This piece holds a cabinet's filter fan in a 125 mm square cutout and carries all the rest. 50,000 a year. Datum: fan axis and the door's outer face, z outward.

- Fan, 280 g: 119 mm square, 114 mm bore, face at z -20, rotor 1.5 mm behind. Four M4 thread-forming screws on a 105 mm square reach 9.5 mm past that face.
- Mat: 120 x 111 x 10 mm, front at z 2. Water at its foot must drain forward.
- Foam bead: 126 mm square inside, 4 mm wide, 4.5 mm high; squeeze it 30 to 50%.
- Clips above and below: 50 x 4.3 mm, 17.7 mm deep, dovetail 14.5 to 15.9 mm, barbs 4 mm wide at x ±22.
- Cover: 146 mm inside; hinge seats of 2.6 mm bore, 16.4 mm long, at x ±34, y -72.3, z 6; latch loops at x ±72, y 49, z 0.8 to 2.1, behind pry notches in its skirt. Two drains notch the skirt below, from x ±8 to ±47 and up to z 5.2; the hinge's ears must pass through them as the cover swings open by 180°. Opens below 30 N.

IP54, V-0, finger-safe with the mat out.

One ABS V0 injection moulding does all this; two slides draw the clip channels from above and below. The bead's groove opens to the rear across their path and would lock plain slides: each needs an inner core for its length of the groove, which drops at least 2.5 mm, clear of the groove, before the slide draws. The lower slide's core must also shape the rear of the hinge, whose pins reach 6.8 - 4.75 = 2.05 mm further back than the undersides of the ears' necks and would lock the slide too; the same drop clears them. The channels lie outside an unbroken collar wall, so no air by-passes the mat there.

The collar is 124 mm square, to pass the 125 mm cutout. The bead's groove is 2.5 mm deep and its walls stop on the door: 2 / 4.5 = 44% squeeze.

The mat sits on a ledge 9.8 mm high, which dams the water in a gutter; two runnels 0.7 mm deep lead it forward under the mat. Grid rings 7.4 mm apart and 1.6 mm thick leave 5.8 mm. The hub's floor is sunk 1.5 mm, so that the sprue's stub clears the rotor. The screw bosses are blind, with 10.9 mm pilots.

Two beams, 1.5 x 6 mm and 17 mm long to their barbs, latch the cover by 1 mm. Each needs 3 x 2,300 x 1.69 / 17³ = 2.4 N sideways. On the barbs' 45° ramps, with ABS on ABS rubbing at about 0.6, the pair takes 2 x 2.4 x 1.6 / 0.4 = 19 N at the catches, or 19 x 121 / 147 = 16 N at the cover's upper edge, within the limit of 30 N. Beams 2 mm thick would need 5.6 N each, and the cover 37 N: 7 N over the limit. The lead on the beams' tops is 0.8 mm, which leaves them 0.6 mm wide; 1.3 mm would leave a sharp edge of 0.1 mm. Below, the flange stops short, where the cover's skirt swings in.

The part in CadQuery (millimetres):

```python
"""Frame."""

import cadquery as cq
from math import radians, sqrt, tan

WALL, PLAY, BREAK = 2, 0.15, 0.4
DRAFT = 1
RIB_DRAFT = 0.5
COVER = 150
SKIRT_Z, FACE_Z = 1.5, 11
NOSE_PROUD = 1
PRY_Y = 49
DRAIN_DEPTH = 3.7
INSIDE_Z = FACE_Z - WALL
COLLAR = 124
COLLAR_R = 2.5
COLLAR_DRAFT = 3
REAR_Z, FLOOR, CHANNEL = -20, 2.2, 4.4
SEAM_YS = (-35, 57.5)
FLANGE_Z, FLANGE_T, FLANGE_LEAD = 4, 2.2, 1.4
FLANGE_HALF, FLANGE_R, FLANGE_LOW_R, RECESS = 72.5, 16, 12, 123
SHOULDER, SHOULDER_R, GROOVE_Z, GROOVE_R, GROOVE_WALL = 126, 3, 2.5, 1, 1.2
GASKET_W, GASKET_R, GASKET_PROUD = 4, 1.9, 2
GRID_HUB, GRID_RINGS, GRID_PITCH, GRID_RIB, RING_H, WEB_L = 26.8, 5, 7.4, 1.6, 6, 24
SPRUE_D, SPRUE_SINK = 5, 1.5
LEDGE_W, LEDGE_H, SILL = 110, 101, 5
RUNNEL_X, RUNNEL_W, RUNNEL_DEPTH = 16, 8, 0.7
BOSS_D, PILOT_D, PILOT_DEPTH, PILOT_LEAD = 8.4, 3.2, 10.9, 0.7
MAT_Z = -8
POCKET_W, POCKET_H = COLLAR - 2 * WALL, COLLAR - 2 * (CHANNEL + WALL)
FLOOR_Z, LEAD_Z = REAR_Z + FLOOR, FLANGE_Z - FLANGE_LEAD
RIM = SHOULDER / 2 + GASKET_W + GROOVE_WALL
COLLAR_SLOPE = tan(radians(COLLAR_DRAFT))
CHANNEL_Y = COLLAR / 2 - CHANNEL + FLOOR_Z * COLLAR_SLOPE
PIVOT_X = 34
PIVOT_Y = -72.3
PIVOT_Z = (FACE_Z + NOSE_PROUD) / 2
PIVOT_D = 2.5
PIVOT_L = 17
EAR_W, EAR_ROOT = 3, -69.2
DRAIN_Z = SKIRT_Z + DRAIN_DEPTH
NECK_Z = 2 * PIVOT_Z - DRAIN_Z
BEAM_X, BEAM_T, BEAM_Z, BEAM_LEAD = 71.7, 1.5, 7.8, 0.8
BEAM_ROOT, BEAM_FIN, BAY_L = 32, 12, 22
LOOP_X = 72
CATCH_Z = 2.1
CATCH_W = 3.6
CATCH_DEPTH = 1
CREST = 0.2
BEAM_TIP, BARB_Z = PRY_Y + CATCH_W / 2, CATCH_Z + CATCH_DEPTH
CLIP_W = 3.5
TONGUE_W, TONGUE_FLARE = 14.5, 0.7
BARB_X = 22
BARB_W = 4
EYE_H = 1.8
BORE_D = 114
SCREW_PITCH = 105


def slab(width, height, radius, z_from, z_to, taper=0):
    """A rounded block about Z that narrows on its way from z_from to z_to."""
    profile = cq.Sketch().rect(width, height)
    if radius:
        profile = profile.vertices().fillet(radius)
    return cq.Workplane("XY", origin=(0, 0, z_from)).placeSketch(profile).extrude(z_to - z_from, taper=taper)


def rings(radii, width, z_from, z_to):
    """Drafted ring ribs about Z."""
    foot = width / 2
    crest = foot - (z_to - z_from) * tan(radians(DRAFT))
    ribs = cq.Workplane("XZ")
    for radius in radii:
        ribs = ribs.polyline([(radius - foot, z_from), (radius + foot, z_from),
                              (radius + crest, z_to), (radius - crest, z_to)]).close()
    return ribs.revolve(360, (0, 0, 0), (0, 1, 0))


def make_gasket():
    """An endless bead, as it stands before the wall squeezes it: it fills its groove, and its crown rises half its width."""
    height = GROOVE_Z + GASKET_PROUD
    return (
        slab(SHOULDER + 2 * GASKET_W, SHOULDER + 2 * GASKET_W, SHOULDER_R + GASKET_W, 0, height)
        .cut(slab(SHOULDER, SHOULDER, SHOULDER_R, 0, height))
        .faces(">Z").edges().fillet(GASKET_R)
        .faces("<Z").edges().fillet(GROOVE_R)
    )


def clip_tongue(grow=0):
    """The dovetail that keys a clip into its channel's rear wall, in XZ."""
    neck = TONGUE_W / 2 + grow
    return [(-neck - TONGUE_FLARE, REAR_Z), (neck + TONGUE_FLARE, REAR_Z), (neck, FLOOR_Z), (-neck, FLOOR_Z)]


def clip_channel():
    """The room for the upper clip, outside the unbroken collar."""
    rear = POCKET_W / 2 + FLOOR_Z * COLLAR_SLOPE
    outside = cq.Workplane("XZ", origin=(0, COVER / 2, 0))
    room = (
        outside.polyline([(-rear, FLOOR_Z), (rear, FLOOR_Z), (POCKET_W / 2, 0), (-POCKET_W / 2, 0)]).close()
        .extrude(COVER / 2 - CHANNEL_Y)
    )
    tongue = (
        cq.Workplane("XZ", origin=(0, COVER / 2, 0))
        .polyline(clip_tongue(PLAY)).close()
        .extrude(COVER / 2 - CHANNEL_Y)
    )
    slope = (  # its floor follows the pocket's draft
        cq.Workplane("YZ")
        .polyline([(CHANNEL_Y, FLOOR_Z + CLIP_W), (COLLAR / 2 - CHANNEL, 0), (CHANNEL_Y, 0)]).close()
        .extrude(COVER / 2, both=True)
    )
    return room.union(tongue).cut(slope)


def grid():
    """Spokes carry the mat clear of the fan."""
    ribs = rings([GRID_HUB / 2 + (k + 1) * GRID_PITCH for k in range(GRID_RINGS)], GRID_RIB, REAR_Z, REAR_Z + RING_H)
    for angle, length in ((0, COLLAR), (45, SCREW_PITCH * sqrt(2))):
        spoke = slab(length, GRID_RIB, 0, REAR_Z, MAT_Z, RIB_DRAFT)
        for turn in (angle, angle + 90):
            ribs = ribs.union(spoke.rotate((0, 0, 0), (0, 0, 1), turn))
    for y in (-LEDGE_H / 2, LEDGE_H / 2):  # webs fill the sharp wedges where the outer ring runs into the ledge
        ribs = ribs.union(slab(WEB_L, WALL, 0, REAR_Z, REAR_Z + RING_H, DRAFT).translate((0, y, 0)))
    ribs = ribs.intersect(slab(LEDGE_W + GRID_RIB, LEDGE_H + GRID_RIB, 0, REAR_Z, 0))
    ribs = ribs.cut(cq.Workplane("XY").circle(GRID_HUB / 2).extrude(REAR_Z))
    ribs = ribs.union(rings([GRID_HUB / 2], GRID_RIB, REAR_Z, MAT_Z))
    # the hub's floor is sunk, so that the sprue's stub clears the rotor
    sunk = (0, 0, REAR_Z + SPRUE_SINK)
    ribs = ribs.union(cq.Workplane("XY", origin=sunk).circle(GRID_HUB / 2).extrude(FLOOR))
    return ribs.union(cq.Workplane("XY", origin=sunk).circle(SPRUE_D / 2).extrude(-SPRUE_SINK))


def pivot():
    """A pin between two ears, whose necks pass through the drain when the cover hangs open."""
    radius, top = PIVOT_D / 2, INSIDE_Z - PLAY
    ears = (
        cq.Workplane("YZ", origin=(PIVOT_L / 2, 0, 0))
        .polyline([(PIVOT_Y - radius, PIVOT_Z), (PIVOT_Y + radius, PIVOT_Z), (PIVOT_Y + radius, NECK_Z), (EAR_ROOT, NECK_Z),
                   (EAR_ROOT, FLANGE_Z - FLANGE_T), (-RIM + BREAK, FLANGE_Z - FLANGE_T), (-RIM + BREAK, LEAD_Z), (-SHOULDER / 2, FLANGE_Z - BREAK),
                   (-SHOULDER / 2, FLANGE_Z), (-RIM + WALL, top), (PIVOT_Y + BREAK, top), (PIVOT_Y - radius, NECK_Z)])
        .close()
        .extrude(EAR_W)
        .mirror("YZ", union=True)
    )
    pin = (
        cq.Workplane("YZ", origin=(-PIVOT_L / 2 - EAR_W, PIVOT_Y, PIVOT_Z))
        .circle(radius)
        .extrude(PIVOT_L + 2 * EAR_W)
    )
    return ears.union(pin)


def catch_beam():
    """It springs inward: at a firm pull on the cover, or when a blade in the pry notch presses its barb."""
    back, inner, barb, draft = FLANGE_Z - FLANGE_T, BEAM_X - BEAM_T, LOOP_X + CATCH_DEPTH, PLAY / 2
    beam = (
        cq.Workplane("XZ", origin=(0, BEAM_TIP, 0))
        .polyline([(inner, back), (BEAM_X, back), (BEAM_X - draft, BEAM_Z - BEAM_LEAD),
                   (BEAM_X - BEAM_LEAD, BEAM_Z), (inner + draft, BEAM_Z)])
        .close()
        .extrude(BEAM_TIP - BEAM_ROOT + BEAM_FIN)
    )
    beam = beam.cut(  # behind its root it runs out as a fin on the flange
        cq.Workplane("YZ")
        .polyline([(BEAM_ROOT - BEAM_FIN, FLANGE_Z), (BEAM_ROOT - BEAM_FIN / 2, BEAM_Z), (BEAM_ROOT - BEAM_FIN, BEAM_Z)])
        .close()
        .extrude(COVER)
    )
    root = BEAM_X - BREAK
    beam = beam.union(
        cq.Workplane("XZ", origin=(0, BEAM_TIP, 0))
        .polyline([(root, back), (BEAM_X, back), (barb, BARB_Z), (barb, BARB_Z + CREST), (root, BARB_Z + CREST + barb - root)])
        .close()
        .extrude(CATCH_W)
    )
    return beam.mirror("YZ", union=True)


# the mat's rim seals on it all round; a gutter lies outside it
flare = 2 * (MAT_Z - FLOOR_Z) * tan(radians(RIB_DRAFT))
ledge = (
    slab(LEDGE_W + 2 * GRID_RIB, LEDGE_H + 2 * GRID_RIB, WALL, FLOOR_Z, MAT_Z, RIB_DRAFT)
    .cut(slab(LEDGE_W + flare, LEDGE_H + flare, 0, MAT_Z, FLOOR_Z, RIB_DRAFT))
)

frame = (  # short below, where the cover's skirt swings in
    cq.Workplane("XY", origin=(0, (FLANGE_HALF - RIM) / 2, FLANGE_Z))
    .rect(2 * FLANGE_HALF, FLANGE_HALF + RIM)
    .extrude(-FLANGE_T)
    .edges("|Z").edges("<Y").fillet(FLANGE_LOW_R)
    .edges("|Z").edges(">Y").fillet(FLANGE_R)
    .faces(">Z").edges().chamfer(FLANGE_LEAD)
)
# the groove's walls meet the cabinet, and so limit the squeeze
frame = frame.union(slab(2 * RIM, 2 * RIM, RIM - SHOULDER / 2 + SHOULDER_R, GROOVE_Z, 0, DRAFT))
frame = frame.cut(make_gasket().rotate((0, 0, 0), (1, 0, 0), 180).translate((0, 0, GROOVE_Z)))
frame = frame.union(slab(COLLAR, COLLAR, COLLAR_R, 0, REAR_Z, COLLAR_DRAFT))
seam = (
    slab(COLLAR + 2 * PLAY, BREAK, 0, 0, REAR_Z)
    .intersect(slab(COLLAR + 2 * PLAY, COLLAR, 0, 0, REAR_Z, COLLAR_DRAFT))
)
for y in SEAM_YS:  # two fine seams on each side
    frame = frame.union(seam.translate((0, y, 0)))
frame = frame.cut(slab(RECESS, RECESS, WALL, FLANGE_Z, WALL, COLLAR_DRAFT))
mouth = 2 * WALL * COLLAR_SLOPE
frame = frame.cut(slab(POCKET_W + mouth, POCKET_H + mouth, WALL, WALL, FLOOR_Z, COLLAR_DRAFT))
for x in (-RUNNEL_X, RUNNEL_X):  # runnels drain the gutter under the mat
    frame = frame.cut(slab(RUNNEL_W, POCKET_H + mouth, 0, WALL, FLOOR_Z, COLLAR_DRAFT).translate((x, -RUNNEL_DEPTH, 0)))
frame = frame.cut(  # the fan's inlet, with a sill that keeps water from the blades
    cq.Workplane("XY", origin=(0, 0, FLOOR_Z))
    .circle(BORE_D / 2)
    .extrude(-FLOOR)
    .intersect(slab(LEDGE_W, LEDGE_H - SILL, 0, FLOOR_Z, REAR_Z).translate((0, SILL / 2, 0)))
)
frame = frame.union(ledge)
frame = frame.union(grid())
frame = frame.union(  # blind bosses, joined to the collar
    cq.Workplane("XY", origin=(0, 0, FLOOR_Z))
    .rarray(SCREW_PITCH, SCREW_PITCH + WALL, 2, 2)
    .slot2D(WALL + BOSS_D, BOSS_D, 90)
    .extrude(MAT_Z - FLOOR_Z, taper=RIB_DRAFT)
)
pilot = cq.Solid.makeCone((PILOT_D + PLAY) / 2, PILOT_D / 2, PILOT_DEPTH)
pilot_lead = cq.Solid.makeCone(PILOT_D / 2 + PILOT_LEAD, PILOT_D / 2, PILOT_LEAD)
for x in (-SCREW_PITCH / 2, SCREW_PITCH / 2):
    for y in (-SCREW_PITCH / 2, SCREW_PITCH / 2):
        for cone in (pilot, pilot_lead):
            frame = frame.cut(cq.Workplane(obj=cone.translate(cq.Vector(x, y, REAR_Z))))
channel = clip_channel()
frame = frame.cut(channel).cut(channel.rotate((0, 0, 0), (0, 0, 1), 180))
frame = frame.cut(  # eyes for the barbs
    cq.Workplane("XY", origin=(0, 0, REAR_Z))
    .rarray(2 * BARB_X, 2 * CHANNEL_Y + EYE_H, 2, 2)
    .rect(BARB_W + 4 * PLAY, EYE_H)
    .extrude(FLOOR)
)
for x in (-PIVOT_X, PIVOT_X):
    frame = frame.union(pivot().translate((x, 0, 0)))
for x in (-RIM - COLLAR / 2, RIM + COLLAR / 2):  # bays for the catch beams; the groove's wall is their stop
    frame = frame.cut(
        cq.Workplane("XY", origin=(x, BEAM_ROOT, 0)).box(COLLAR, BAY_L, FLANGE_Z, centered=(True, False, False))
    )
frame = frame.union(catch_beam())

result = frame
```
